Thin leads must cross the floor of a drone's body without touching the power bars above them. Take x along the bars and y sideways from their middle line. The bars are 16 mm wide, with their underside 15 mm above the floor, on posts with corners 8.1 mm from that line at x ±70. Pillars of 11 mm stand at x ±40, y 26, and a battery tray begins at y 34. At x 0 a nut stands 1.6 mm above the floor, with corners 9.2 mm from the middle line. Two leads of 3.5 mm arrive from the tray's side at x ±98 and turn toward the middle with an 11 mm radius; two 1.6 mm wires may run beside them. All leave near x ±170. The floor is 3.4 mm aluminium and can be tapped. Leads are laid first, and 200 pieces a year are needed.

Since the leads are laid first, the duct is a channel open toward the floor that goes on over them. At 200 a year I print it in PA12, which insulates and needs no mould.

Inside it is 8 × 8 mm: the two 3.5 mm leads lie one on the other, with 4.5 mm beside them for the thin wires. With 1.5 mm walls it is 11 mm wide and 9.5 high, and its top lies 5.5 mm lower than the bars.

Sideways it fills the free strip. It clears the posts' corners by 1.4 mm and the nut's by 0.3 mm, and just touches the pillars, so the slots for its M3 screws, 3.4 mm wide, leave it 0.2 mm to settle.

Two gates, 18 mm wide, open the outer wall from x 83 to 101 on each side. They reach further toward the middle because the leads bend that way. The four screw tabs are all on the outer side, where a driver isn't blocked by the bars. It is 332 mm long and open at both ends.

The screws' slots are 5 mm long along x, which allows 1 mm each way and leaves 1.5 mm of tab at each end. A print strays by about 0.3%, which is 0.45 mm from the middle to each screw at x ±150, and round 3.4 mm holes would allow only 0.2 mm, so the end screws might not go in. At x ±60 it strays by 0.18 mm: a round hole would take the screw, but leave the duct less than 0.1 mm to settle sideways.

The model, in build123d:

```python
"""Lead duct. Open toward the floor and at both ends; a lead comes in by each of the two gates in its outer wall."""

from build123d import *

CLEAR = {3: 3.4, 4: 4.5, 5: 5.5, 6: 6.6, 8: 9, 10: 11}
SHIELD_T, SHIELD_TAB = 1.5, 8  # thickness of walls and tabs, and width of the tabs
DUCT_SLOT = 5  # length of the screws' slots along x, where a long print strays most
DUCT_L, DUCT_Y, DUCT_W, DUCT_H, DUCT_GATE, DUCT_SCREW_X = 332, 15, 11, 9.5, (92, 18), (60, 150)  # length, middle line, width, height, a gate's middle and width, and the screws' places along x
DUCT_TABS = [(side * x, DUCT_Y + (DUCT_W + SHIELD_TAB) / 2) for x in DUCT_SCREW_X for side in (1, -1)]

with BuildPart() as duct:
    with BuildSketch(Plane.YZ):
        with Locations((DUCT_Y, 0)):
            RectangleRounded(DUCT_W, 2 * DUCT_H, 2 * SHIELD_T)
            RectangleRounded(DUCT_W - 2 * SHIELD_T, 2 * (DUCT_H - SHIELD_T), SHIELD_T, mode=Mode.SUBTRACT)
    extrude(amount=DUCT_L / 2, both=True)
    split(bisect_by=Plane.XY, keep=Keep.TOP)
    with Locations((DUCT_GATE[0], DUCT_Y, 0), (-DUCT_GATE[0], DUCT_Y, 0)):
        Box(DUCT_GATE[1], DUCT_W, DUCT_H - SHIELD_T, align=(Align.CENTER, Align.MIN, Align.MIN), mode=Mode.SUBTRACT)
    with BuildSketch(), Locations(*DUCT_TABS):
        Circle(SHIELD_TAB / 2)
        Rectangle(SHIELD_TAB, SHIELD_TAB / 2, align=(Align.CENTER, Align.MAX))
        SlotOverall(DUCT_SLOT, CLEAR[3], mode=Mode.SUBTRACT)
    extrude(amount=SHIELD_T)

result = duct.part
```
